The upper half of a fan's spring clamp also carries the fan's neck and lets it turn.

Datum: the neck's axis, at the face that the grip pad is glued to.
- Pad: 47 mm wide, from 27.8 mm forward to 1.8 mm forward. Its two rubber lips, 40 mm wide, stand 1 mm forward and 16.5 mm behind; they need backing.
- Neck: a round foot, 24.4 mm outside and 19.4 mm inside, stands 8 mm above the datum and must be guided over 9 mm. A web in it, with an 8.6 mm hole, lies 26 to 28.5 mm up. A spring on this web pushes with 95 N against a washer 39 mm up, held by a 3.5 mm tapping screw.
- The foot has an inner stop at the front, 20° wide, from 6.6 mm radius outward. Turning must end at 160° each way.
- Pivot pin: 5 mm, 31 mm behind and 13 mm below; 49.5 mm between head and clip. The other jaw is 41.8 mm wide there.
- Clamp spring: up to 3.3 N m, through a 3 mm leg, 16.1 mm right of centre seen from the front, that rises rearward at 24°. The leg runs 42 mm from the top of a coil round the pin, its axis 9.5 mm from the pin's.
- A hand squeezes with 75 N, 45 mm behind the pin.
- 200,000 a year.

Pad, pivot, handle and neck bearing all meet here, so one ABS moulding does all four jobs and keeps them in line. It is a ribbed shell, 48 mm wide and 130 mm long, with 2.5 mm walls.

The neck's foot turns in a collar with 0.2 mm of play all round. A post rises through the foot to take the screw. It is cored from below to avoid a thick lump. Its thinnest section, about 43 mm², carries 95 N at 2.2 MPa, low enough for a load that never goes away. A 20° stop at the rear of the post meets the neck's stop after 160°.

Ears of 11 mm radius carry the pin, with flat seats for its head and clip. The spring's leg bears on a lengthwise rib and lies in a groove of a cross rib, so it can't roll off sideways.

Ribs on the underside stand in the pad and reach deepest into its two lips, which would otherwise fold over. Raised arcs give the hand a hold. The mould parts at the skirt's edge, with one slide for each ear.

The part in CadQuery (millimetres):

```python
"""Upper jaw. The origin lies on the neck's axis, 51 mm below the brief's datum; y points to the rear and z up."""

import math

import cadquery as cq

PIVOT_Z = 143
NECK = [(12.2, 68), (10.8, 76), (9.9, 87), (10.9, 100), (12.7, 112), (14.3, 126), (16, PIVOT_Z)]  # radius, z
NECK_WALL, NECK_WEB_Z = 2.5, 77
COLLAR_R, COLLAR_FLOOR, SWIVEL_PLAY = 16.3, 59, 0.2
POST_FOOT_R, POST_R, SWIVEL_STOP = 6, 4, 160  # the neck turns on a post of the upper jaw, so far each way
BRAKE_L = 10.5
BRAKE_Z = NECK_WEB_Z + NECK_WALL
POST_TOP = BRAKE_Z + BRAKE_L
JAW_NOSE, JAW_TIP, JAW_W, JAW_WALL, JAW_DRAFT, JAW_CROWN = -28, 102, 48, 2.5, 0.75, 1.6
JAW_TOP = [(-31, 59), (-10, 59.3), (10, 60), (28, 62.2), (45, 65.8), (60, 68.6), (75, 70), (90, 70.6), (106, 71)]  # y, z
GRIP_FROM, GRIP_PITCH, GRIP_LENGTHS = 56, 8, (26, 33, 34, 34, 29, 15)
PIN_Y, PIN_Z, PIN_X, EAR_R = 31, 38, 24.5, 11
PIN_D = 5
SEAT_Z = 46
PAD_T = 5
UPPER_FACE, ARCH_Z = SEAT_Z + PAD_T, 54.5
POLE_Y = 7.75
LIP_SPAN = 17.5
LIP_Z = 45.5
GRIP_W = 40
LIPS = (POLE_Y - LIP_SPAN / 2, POLE_Y + LIP_SPAN / 2)
KEY_L, KEY_T, KEY_DEPTH = 35, 1.6, 3  # ribs of the jaws stand in slots of the pads
LEG_RIB_Y = 60
SPRING_WIRE = 3
SPRING_R = 9.5
SPRING_PITCH = 3.1
SPRING_LEG = 42
LEG_SLOPES, LEG_SEAT = {1: 24, -1: -10}, 14  # upper and lower leg; each bears on a rib with its last LEG_SEAT, and lies in a groove of the cross rib
SPRING_WRAP = 10 * 360 + 180 - LEG_SLOPES[1] + LEG_SLOPES[-1]
SPRING_X = SPRING_PITCH * SPRING_WRAP / 720
UPPER_RIBS = (-SPRING_X, -9.7, 9.7, SPRING_X)
UPPER_KEYS = [(-20, UPPER_FACE - KEY_DEPTH), (-10.5, UPPER_FACE - KEY_DEPTH), *[(y, LIP_Z - 0.5) for y in LIPS]]  # y, z of the tip


def polar(radius, angle):
    return (radius * math.cos(math.radians(angle)), radius * math.sin(math.radians(angle)))


def turned(*points):
    """A solid of revolution about z, from its corners (radius, z)."""
    return cq.Workplane("XZ").polyline(points).close().revolve(360, (0, 0, 0), (0, 1, 0))


def rib(length, low, high, width):
    """A rib along x that is width thick at z = low and thickens toward z = high by its draft."""
    root = width + abs(high - low) * 0.021
    return (
        cq.Workplane("YZ")
        .polyline([(-width / 2, low), (width / 2, low), (root / 2, high), (-root / 2, high)])
        .close()
        .extrude(length / 2, both=True)
    )


def rib_along_y(x, y, length, low, high, width):
    """A rib like the above, but along y and centred on x, y."""
    return rib(length, low, high, width).rotate((0, 0, 0), (0, 0, 1), 90).translate((x, y, 0))


def swivel_stop(inner, outer, angle, height, draft):
    """A sector that stands on the collar's floor; that of the neck meets that of the jaw at the ends of the swivel."""
    half = (180 - SWIVEL_STOP) / 2
    return (
        cq.Workplane("XY", origin=(0, 0, COLLAR_FLOOR))
        .polyline([polar(inner, angle - half), polar(outer, angle - half), polar(outer, angle + half), polar(inner, angle + half)])
        .close()
        .extrude(height, taper=draft)
    )


def jaw_block(width, tip, inset, low, high, draft):
    half, centre = width / 2 - inset, tip - width / 2
    nose, radius = JAW_NOSE + inset, 4.5 - inset
    return (
        cq.Workplane("XY", origin=(0, 0, low))
        .moveTo(-half, centre)
        .lineTo(-half, nose + radius)
        .tangentArcPoint((-half + radius, nose), relative=False)
        .lineTo(half - radius, nose)
        .tangentArcPoint((half, nose + radius), relative=False)
        .lineTo(half, centre)
        .threePointArc((0, tip - inset), (-half, centre))
        .close()
        .extrude(high - low, taper=draft)
    )


def under_jaw_top(drop):
    """All that lies more than drop under the crowned top of the upper jaw."""
    half = JAW_W / 2 + 2
    sections = [
        cq.Workplane("XZ", origin=(0, y, 0))
        .moveTo(-half, z - drop - JAW_CROWN)
        .threePointArc((0, z - drop), (half, z - drop - JAW_CROWN))
        .lineTo(half, 0)
        .lineTo(-half, 0)
        .close()
        .val()
        for y, z in JAW_TOP
    ]
    return cq.Workplane(obj=cq.Solid.makeLoft(sections))


def ear_point(angle, radius=EAR_R):
    y, z = polar(radius, angle)
    return (PIN_Y + y, PIN_Z + z)


def under_skirt():
    """All that lies under the edge of the upper jaw's skirt and ears."""
    return (
        cq.Workplane("YZ")
        .spline([(LIPS[1], UPPER_FACE), ear_point(185)], tangents=[(0.6, 0), polar(1, 275)], scale=False)
        .threePointArc(ear_point(270), ear_point(350))
        .spline([(45, 51), (52, 58), (72, 63), (JAW_TIP + 3, 64.5)], tangents=[polar(1, 80), (1, 0)], includeCurrent=True)
        .lineTo(150, 64.5)
        .lineTo(150, -20)
        .lineTo(-80, -20)
        .lineTo(-80, UPPER_FACE)
        .close()
        .extrude(70, both=True)
    )


def arches():
    """The arch in each skirt of the upper jaw, over the groove between the pad's lips, where a pole is held."""
    return (
        cq.Workplane("YZ", origin=(GRIP_W / 2, 0, 0))
        .moveTo(LIPS[0] - 2, UPPER_FACE - 1)
        .threePointArc((POLE_Y, ARCH_Z), (LIPS[1] + 2, UPPER_FACE - 1))
        .lineTo(LIPS[1] + 2.2, SEAT_Z)
        .close()
        .extrude(30)
        .mirror("YZ", union=True)
    )


def upper_keys():
    """The ribs that stand in the upper pad. Those along the jaw brace the two that carry its lips."""
    root, (first, shallow), (last, deep) = UPPER_FACE + 0.5, UPPER_KEYS[0], UPPER_KEYS[-1]
    keys = cq.Workplane()
    for y, tip in UPPER_KEYS:
        keys = keys.union(rib(KEY_L, tip, root, KEY_T).translate((0, y, 0)))
    for start, end, tip in ((first, LIPS[0], shallow), (last, last + 4, deep)):
        for x in UPPER_RIBS:
            keys = keys.union(rib_along_y(x, (start + end) / 2, end - start, tip, root, 1.15))
    return keys


def leg_plane(side):
    """The root of the spring's upper (1) or lower (-1) leg, with z along the leg."""
    slope = LEG_SLOPES[side]
    root = ear_point(slope + side * 90, SPRING_R)
    return cq.Plane(origin=(side * SPRING_X, *root), xDir=(1, 0, 0), normal=(0, *polar(1, slope)))


def leg_notch(side):
    """The groove for a leg, open toward the other jaw and relieved up to the leg's seat."""
    notch = cq.Workplane()
    for relief, length in ((0, SPRING_LEG + 1), (0.8, SPRING_LEG - LEG_SEAT)):
        notch = notch.union(
            cq.Workplane(leg_plane(side))
            .workplane(offset=-3)
            .pushPoints([(0, side * (6 - SPRING_WIRE / 2 - relief))])
            .slot2D(12, SPRING_WIRE + 0.4, 90)
            .extrude(length + 3)
        )
    return notch


def pin_hole():
    return cq.Workplane("YZ").center(PIN_Y, PIN_Z).circle(PIN_D / 2 + 0.1).extrude(30, both=True)


def post_bore():
    """The post is cored from below, up to the pilot hole of the swivel's screw."""
    return turned((0, SEAT_Z - 2), (POST_FOOT_R - 1.9, SEAT_Z - 2), (POST_FOOT_R - 2.1, COLLAR_FLOOR), (2.1, NECK_WEB_Z - 2), (1.3, NECK_WEB_Z - 1), (1.45, POST_TOP), (0, POST_TOP))


def grip(y, length, width):
    """A bowed ridge across the jaw, its ends length / 16 in front of its middle."""
    radius = length * 65 / 32
    half = math.degrees(math.asin(length / 2 / radius))

    def end(offset, angle):
        px, py = polar(radius + offset, angle)
        return (px, y - radius + py)

    return (
        cq.Workplane("XY", origin=(0, 0, 60))
        .moveTo(*end(width / 2, 90 + half))
        .threePointArc((0, y + width / 2), end(width / 2, 90 - half))
        .tangentArcPoint(end(-width / 2, 90 - half), relative=False)
        .threePointArc((0, y - width / 2), end(-width / 2, 90 + half))
        .tangentArcPoint(end(width / 2, 90 + half), relative=False)
        .close()
        .extrude(15)
    )


low, bore = PIN_Z - EAR_R - 2, NECK[0][0] + SWIVEL_PLAY

room = jaw_block(JAW_W, JAW_TIP, JAW_WALL, low, 80, JAW_DRAFT).intersect(under_jaw_top(JAW_WALL))
for x, y in [*[(x, 38) for x in UPPER_RIBS], (0, LIPS[1] + 70)]:
    room = room.cut(rib_along_y(x, y, 140, UPPER_FACE, 72, 1.3))
for y in (LEG_RIB_Y, *[y for y, _ in UPPER_KEYS]):
    room = room.cut(rib(JAW_W, UPPER_FACE, 72, KEY_T + 0.15).translate((0, y, 0)))
room = room.cut(  # the collar's floor is a whole wall thick
    cq.Workplane("XY", origin=(0, UPPER_KEYS[0][0], COLLAR_FLOOR - JAW_WALL))
    .box(JAW_W, LIPS[1] - UPPER_KEYS[0][0], 10, centered=(True, False, False))
)
room = room.cut(turned((0, UPPER_FACE), (POST_FOOT_R - 0.1, UPPER_FACE), (POST_FOOT_R, COLLAR_FLOOR), (0, COLLAR_FLOOR)))

grips = cq.Workplane()
for k, length in enumerate(GRIP_LENGTHS):
    grips = grips.union(grip(GRIP_FROM + k * GRIP_PITCH, length, 1.8))
grips = grips.intersect(under_jaw_top(-0.8))

collar = (
    cq.Workplane("XZ")
    .moveTo(COLLAR_R, COLLAR_FLOOR - 1.5)
    .threePointArc((COLLAR_R - 0.8, 63.5), (bore + 1.4, NECK[0][1]))
    .lineTo(0, NECK[0][1])
    .lineTo(0, COLLAR_FLOOR - 1.5)
    .close()
    .revolve(360, (0, 0, 0), (0, 1, 0))
)
post = turned((0, COLLAR_FLOOR), (POST_FOOT_R, COLLAR_FLOOR), (POST_R + 0.1, NECK_WEB_Z - 0.5), (POST_R - 0.03, POST_TOP), (0, POST_TOP))

jaw = jaw_block(JAW_W, JAW_TIP, 0, low, 80, JAW_DRAFT).intersect(under_jaw_top(0))
jaw = jaw.faces(">Z").edges().fillet(1.8)
jaw = (
    jaw.union(grips)
    .union(collar)
    .cut(room)
    .cut(under_skirt())
    .cut(arches())
    .union(upper_keys())
    .cut(turned((0, COLLAR_FLOOR), (bore, COLLAR_FLOOR), (bore + 0.1, 69), (0, 69)))
    .union(post)
    .union(swivel_stop(POST_R, NECK[0][0] - NECK_WALL - 0.5, 90, 8, 0.6))
    .cut(post_bore())
)
for side in (-1, 1):  # seats of the pin's head and clip
    seat = cq.Solid.makeCone(EAR_R - 0.5, EAR_R - 3, 1.4, cq.Vector(side * (PIN_X - 1.4), PIN_Y, PIN_Z), cq.Vector(side, 0, 0))
    jaw = jaw.union(cq.Workplane(obj=seat))

result = jaw.cut(pin_hole()).cut(leg_notch(1))
```
